Once a stator slot is wound, its mouth has to be closed so that no wire can reach the rotor or the iron beside the mouth.

The mouth is 2.4 mm wide. Behind it, measured from the shaft axis, the slot is lined with film whose edges begin at radius 45.6. The lined width is 5.6 there and 6.5 at radius 49. The film is 110 long, 3 mm past the iron at each end. The coil leaves 0.54 mm free behind the mouth and along each side, as far as radius 49.

The part goes in lengthwise from one end, after winding. It sees 700 V between copper and iron, 130 °C and a light push from the wires. Varnish fixes it. Each motor has 24 slots, which makes 144,000 a year.

A flat strip would close the mouth but leave a seam along each edge of the film, with a short path from copper to iron. A U section solves this. Its back covers the mouth, and its legs run down inside the film to radius 49, a lap of 3.4 mm.

The section is constant, so it is bought as a polyester U profile and sawn to length. The walls are 0.5 mm, within the 0.54 that the coil leaves, and stiff enough to be pushed in from one end.

The legs splay with the slot, from 5.55 across at the back to 6.47 at their tips, about 0.02 clear of the film on each side. The corners are rounded, 0.3 inside and 0.8 outside. At 110 mm the wedge ends flush with the film.

The model, in FreeCAD:

```python
"""Slot wedge."""

from math import cos, radians, tan
import FreeCAD as App
import Part
from FreeCAD import Vector

stack = 104
slots = 24
tooth_w = 5.8
slot_from = 45.5
slot_pitch = 360 / slots
liner_t, liner_play, cuff = 0.25, 0.02, 3
wedge_t, wedge_lap, wedge_bend = 0.5, 3.4, 0.3  # a U whose legs lap the liner's


def slope(degrees):
    return tan(radians(degrees))


def outline(points):
    """A face through the points (u, v)."""
    corners = [Vector(u, v, 0) for u, v in points]
    return Part.Face(Part.makePolygon(corners + corners[:1]))


def slot_half(r, inset=0.0):
    """Half the slot's width at r from the axis, less a lining."""
    return r * slope(slot_pitch / 2) - (tooth_w / 2 + inset) / cos(radians(slot_pitch / 2))


liner_from = slot_from + 0.1
wedge_from, wedge_to = slot_from + liner_play, liner_from + wedge_lap
coil_inset = liner_t + 2 * liner_play


def wedge_face():
    outer = [(wedge_from, slot_half(wedge_from, coil_inset)), (wedge_to, slot_half(wedge_to, coil_inset))]
    inner = [(wedge_to, slot_half(wedge_to, coil_inset + wedge_t)), (wedge_from + wedge_t, slot_half(wedge_from + wedge_t, coil_inset + wedge_t))]
    return outline(outer + inner + [(p[0], -p[1]) for p in reversed(outer + inner)])


wedge = wedge_face().extrude(Vector(0, 0, stack + 2 * cuff))

# the bends, outside and inside
for x, radius in ((wedge_from, wedge_bend + wedge_t), (wedge_from + wedge_t, wedge_bend)):
    bends = [e for e in wedge.Edges if e.Length > stack and abs(e.CenterOfMass.x - x) < 1e-6]
    wedge = wedge.makeFillet(radius, bends)

result = wedge
Part.show(result)
```
